These magnets make half the poles of a generator's rotor, those with north outward. 48 to a machine, 14,400 a year. Radii are from the shaft axis.

- They are glued to a steel drum of radius 120.2 mm, on a 0.15 mm line held by glass beads.
- Poles are 15° apart, with a 5.1 mm insulating strip between them.
- A pole is 140 mm long and made of four magnets in a row, each turned 1.25° from the last.
- A wrap goes round them; nothing may pass radius 128.4.
- Running temperature up to 159 °C. A short circuit then sets about 550 kA/m against them.
- Up to 1,100 rpm. Damp air may reach them.

Heat and the short circuit choose the grade. Sintered NdFeB N42UH still bears about 650 kA/m at 160 °C; common grades lose their magnetism well before that.

The block is 8 mm thick and uses the whole room up to radius 128.35. Both broad faces are ground to arcs about the shaft axis: the inner one, at radius 120.35, keeps the glue line even, and the outer one keeps the air gap even.

It is 26 mm wide with parallel sides. On the drum that leaves about 5.4 mm to the next pole, enough for the strip with a little play. At 34.6 mm long, four blocks fit into 140 mm with 0.4 between them, for glue and tolerance.

A block weighs 54 g. At 1,100 rpm it pulls outward with 89 N, only 0.1 MPa over its 900 mm² of glue. Nickel plating keeps damp from the alloy.

The part in OpenSCAD (millimetres):

```openscad
// North magnet. The origin lies on the drum's surface (rim_d), 120.2 from the shaft axis, at the middle of the block's
// width and length; X points outward and Z along the shaft.

$fn = 720;

magnet_thick = 8;
magnet_width = 26;
magnet_length = 34.6;
magnet_bed = 0.15;  // the glue line, which takes up the rim's growth with heat under a magnet that doesn't grow
rim_d = 240.4;
magnet_r = rim_d / 2 + magnet_bed + magnet_thick;

module magnet() {
    linear_extrude(height = magnet_length, center = true)
        intersection() {
            translate([-rim_d / 2, 0])
                difference() {
                    circle(r = magnet_r);
                    circle(r = rim_d / 2 + magnet_bed);
                }
            square(magnet_width, center = true);
        }
}

magnet();
```
